A robot's camera head nods on a U-shaped bracket and pans above it. This cover hides the bracket's right ear and carries the head's outline on downward. The datum is the tilt axis, in the head's middle plane.

1. The ear's outer face lies 33 mm to the right. It has M3 threads 32 and 60 mm ahead of the axis, 4 mm below it.
2. A round cap of 30 mm diameter covers the axis and must stay free.
3. The panning head begins 36 mm above the axis; four screw heads under it stand 0.4 mm lower. Its front is 76 mm ahead and its side 58 mm out. The cover is flush with both.
4. It reaches at least 100 mm below the axis.
5. The forearm passes on the inner side; its stop pins reach 32.5 mm from the middle.
6. Keep it light, since it loads the tilt servo. Gloss black, indoors.
7. Twenty a year.

Weight on the tilt axis counts, so the cover is a closed hollow box with 2 mm walls. Sintering in PA12 can build that in one piece; the loose powder leaves by a 12 mm hole in the inner face, out of sight. It is then filled and painted.

The inner face lies flat on the ear, 33 mm out, which leaves 0.5 mm to the forearm's stop pins as the head nods. The rear edge runs about 17 mm ahead of the axis and clears the round cap by 2 mm. The top ends 1 mm below the head and 0.6 mm below its screw heads, so the head pans over it without rubbing.

It hangs 112 mm below the axis. Two solid pillars of 10 mm cross the hollow. Screws sink into them from outside and clamp only the innermost 6 mm, so short M3 screws do and the thin outer wall is not squeezed. Two small round heads on the outside are sintered with it.

The part in CadQuery (millimetres):

```python
"""Right cheek cover."""

import cadquery as cq

FAR = 1000
THIN_WALL = 2
SEAM = 1
HEAD_Z, HEAD_Y, FACE_X = 36, 58, -76
CHEEK_DOMES = ([(-62, -42), (-49, -50)], 6)
CHEEK_Y = 33
CHEEK_SIDE = [(FACE_X, 60), (FACE_X, -62), (-58, -112), (-30, -112), (-16, -92), (-18, 60)]
CHEEK_PLAN = [(FACE_X, CHEEK_Y), (FACE_X, 54), (-71, HEAD_Y), (-24, HEAD_Y), (-14, 50), (-14, CHEEK_Y)]
CLEAR = {3: 3.4, 4: 4.5, 5: 5.5, 6: 6.6, 8: 9}
CHEEK_SCREWS = [(-60, -4), (-32, -4)]
CHEEK_LEADS = (-47, 9)


def prism(points, plane, inset):
    """A polygon, set in by inset, extruded far both ways from its plane."""
    return (
        cq.Workplane(plane)
        .polyline(points)
        .close()
        .offset2D(-inset, "intersection")
        .extrude(FAR, both=True)
    )


def faceted(edge, inset, side, plan):
    """The solid that its outlines bound, with edges of that radius; inset gives the room inside a wall."""
    core = prism(side, "XZ", edge).intersect(prism(plan, "XY", edge)).solids()
    return core.shell(edge - inset, kind="arc").union(core)


def cheek_form(inset=0):
    """Flush with the head, to a seam; the head pans there."""
    above = (
        cq.Workplane("XY", origin=(0, 0, HEAD_Z - SEAM - inset))
        .rect(FAR, FAR)
        .extrude(FAR)
    )
    return faceted(4, inset, CHEEK_SIDE, CHEEK_PLAN).cut(above)


def drill(y, spots, d, depth=FAR):
    """Round tools that run from y towards +y."""
    return (
        cq.Workplane("XZ", origin=(0, y, 0))
        .pushPoints(spots)
        .circle(d / 2)
        .extrude(-depth)
    )


def domes(y, spots, d):
    """Sintered with their cover."""
    return drill(y - d / 4, spots, d, d / 2).faces(">Y").edges().fillet(d / 5)


def make_right_cheek_cover():
    room = cheek_form(THIN_WALL).cut(drill(0, CHEEK_SCREWS, 10))
    return (
        cheek_form()
        .cut(room)
        .cut(drill(CHEEK_Y + 6, CHEEK_SCREWS, 6.5))
        .cut(drill(CHEEK_Y, CHEEK_SCREWS, CLEAR[3]))
        .cut(drill(CHEEK_Y, [CHEEK_LEADS], 12, THIN_WALL))  # lets the powder out
        .union(domes(HEAD_Y, *CHEEK_DOMES))
    )


result = make_right_cheek_cover()
```
